At each end of a manipulator's spreader bar, a bracket holds the last turn of a 12 mm recoil hose out beyond the bar. Distances run from the bar's middle: its top is 20 mm wide, flat over the middle 12 mm, and ends at 122 mm, with 5.5 mm holes at 98 and 110 mm over the two M5 threads of a nut bar inside. The hose's clip has a foot 19 mm along the bar and 14 mm across, with an M4 screw at 130 mm and a nut underneath. A guard of 3 mm steel wire stands at 143 mm, leaning outwards 16° from upright, and must be held there. Its wire runs on through the bracket and bends back beneath the clip's nut, about 5 mm below it. The hose pulls lightly, but the ends get knocked against boxes. There are two on a machine, so 200 a year, used indoors.

The clip's nut sits under the bracket, where a spanner has to reach it from the side, above the guard's wire, so the bracket must project past the bar's end. A flat strip does this without a bend: mild steel, 3 mm thick, 20 mm wide like the bar and 56 mm long, from 91 to 147 mm. Steel lets the wire guard be welded on, and both are then zinc plated together.

Two 5.5 mm holes take the M5 screws; two keep the strip from turning when the end is knocked. A 4.5 mm hole at 130 mm takes the clip's screw, 8 mm beyond the bar, which leaves room for the nut.

The guard's hole is 3.1 mm and drilled at the wire's own 16° lean, so the hole holds the wire at its angle for welding. The corners are rounded to 2 mm.

The model, in OpenSCAD:

```openscad
// Clip strip.

$fn = 96;
eps = 0.01;

STRIP_SCREWS = [98, 110];
CLIP_X = 130;
STRIP_X = [91, 147];
STRIP_T = 3;
STRIP_W = 20;
STRIP_R = 2;
SCREW_R = 2.75;
CLIP_R = 2.25;
GUARD_D = 3;
GUARD_ANGLE = 74;
GUARD_X = 143;

module outline() {
    translate([STRIP_X[0], -STRIP_W / 2])
        offset(r = STRIP_R) offset(delta = -STRIP_R)
            square([STRIP_X[1] - STRIP_X[0], STRIP_W]);
}

module hole(x, r) {
    translate([x, 0, -eps])
        cylinder(r = r, h = STRIP_T + 2 * eps);
}

// The slanted hole for the guard, centred on GUARD_X at the top face
module guard_bore() {
    translate([GUARD_X, 0, STRIP_T])
        rotate([0, 90 - GUARD_ANGLE, 0])
            translate([0, 0, -STRIP_T - 1])
                cylinder(d = GUARD_D + 0.1, h = STRIP_T + 2);
}

difference() {
    linear_extrude(height = STRIP_T)
        outline();
    for (x = STRIP_SCREWS)
        hole(x, SCREW_R);
    hole(CLIP_X, CLIP_R);
    guard_bore();
}
```
